- A picker section is towed by a pin about which it pitches. Two of these hang from the section's front tube, carry the pin and limit the pitch to ±12°.
- Datum: the pin's axis; distances rearward and upward.
- Pin: 12 mm, through a joint that needs 123 mm between the two.
- Front tube: 40 mm square, lying across, from 19 mm ahead to 21 mm behind the pin; underside at 25 mm.
- Stop: a round screw head of 16 mm on the towing side, 80 mm behind the pin.
- A screw with a 13 mm head must pass through sideways at 48 mm behind and 19 mm below the pin.
- Loads on each: 750 N at the pin; when the section hangs free, 1.9 kN at the stop and 1.5 kN at the pin.
- Mud and grass; 800 a year.

One flat plate can do all three jobs: lug, stop and bracket. It is 5 mm S355, laser cut. The screw head runs in an arc-shaped slot 18 mm wide at 80 mm radius, and the slot's ends stop it at 12° either way. The head bears on a slot end with 1,900 / (16 × 5) = 24 MPa.

The upper edge is stepped to fit under the tube and 30 mm up its rear face, so the weld runs round a corner and resists tilting. At the tube's rear face the plate is about 84 mm deep, and the stop's load on its 59 mm lever gives 19 MPa.

An 18 mm hole lets the neighbouring screw pass, and leaves 13 mm of plate to the slot. The pin's hole is drilled to 12.2 mm after welding, in line with the other plate's, because welding would pull the two apart. That can move the pin off the centre of the slot's arc, so the slot gives the screw head 1 mm of room on either side. A slot of 16.4 mm would leave only 0.2 mm, less than welded plates can hold, and the head could jam.

The model, in build123d:

```python
"""Tow cheek."""

import math
from functools import cache
from build123d import *

X, Y, Z = Vector(1, 0, 0), Vector(0, 1, 0), Vector(0, 0, 1)
TUBE = (40, 40, 3)
T = TUBE[0]
PIN_HOLE = 12.2
LUG_T = 5
TOW_Z = 185
TOW_X = -1298
SECTION_PITCH = 12
DOG_REACH = 80
DOG_D = 16
DOG_PLAY = 1  # on either side of the head, as the pin's hole is drilled after welding
SIDE_Z = 230
BOW_X = -1297
RAM_FOOT = Vector(-1250, 0, 166)


def at(point, z=Z, x=None, y=None):
    """A place: the piece's origin at the point, its z and its x or y along the given ways."""
    z = Vector(z).normalized()
    x = Vector(y).cross(z) if y is not None else Vector(x) if x is not None else X if abs(z.X) < 0.9 else Y
    return Location(Plane(Vector(point), x_dir=x - z * x.dot(z), z_dir=z))


def holes(diameter, points, way=Z, length=70):
    """Holes that reach to both sides of each point."""
    with Locations(*[at(p, way) for p in points]):
        Cylinder(diameter / 2, length, mode=Mode.SUBTRACT)


def outline(*corners):
    """A polygon of (x, y) or (x, y, radius) corners."""
    area = sum(a[0] * b[1] - a[1] * b[0] for a, b in zip(corners, corners[1:] + corners[:1]))
    with BuildSketch() as sketch:
        Polygon(*[c[:2] for c in corners[::1 if area > 0 else -1]], align=None)
        for x, y, radius in (c for c in corners if len(c) == 3):
            fillet(sketch.vertices().sort_by_distance((x, y, 0))[0], radius)
    return sketch.sketch


BOW_UNDER, BOW_BEHIND, RAM_EYE_AT = SIDE_Z - T / 2 - TOW_Z, BOW_X + T / 2 - TOW_X, (RAM_FOOT.X - TOW_X, RAM_FOOT.Z - TOW_Z)


@cache
def make_tow_cheek():
    """The stop's screw head runs in the slot, whose ends limit the pitch."""
    tail, swing = DOG_REACH + 17, SECTION_PITCH - math.degrees(DOG_PLAY / DOG_REACH)
    with BuildPart() as cheek:
        extrude(outline((-13, BOW_UNDER), (-13, -14, 10), (36, -36, 12), (tail, -36, 12), (tail, 33, 12), (BOW_BEHIND, BOW_UNDER + 30), (BOW_BEHIND, BOW_UNDER)), amount=LUG_T / 2, both=True)
        with BuildSketch():
            SlotArc(CenterArc((0, 0), DOG_REACH, -swing, 2 * swing, mode=Mode.PRIVATE), DOG_D + 2 * DOG_PLAY)
        extrude(amount=LUG_T, both=True, mode=Mode.SUBTRACT)
        holes(PIN_HOLE, [(0, 0, 0)])
        holes(18, [(*RAM_EYE_AT, 0)])  # lets the neighbouring screw pass
    return cheek.part


result = make_tow_cheek()
```
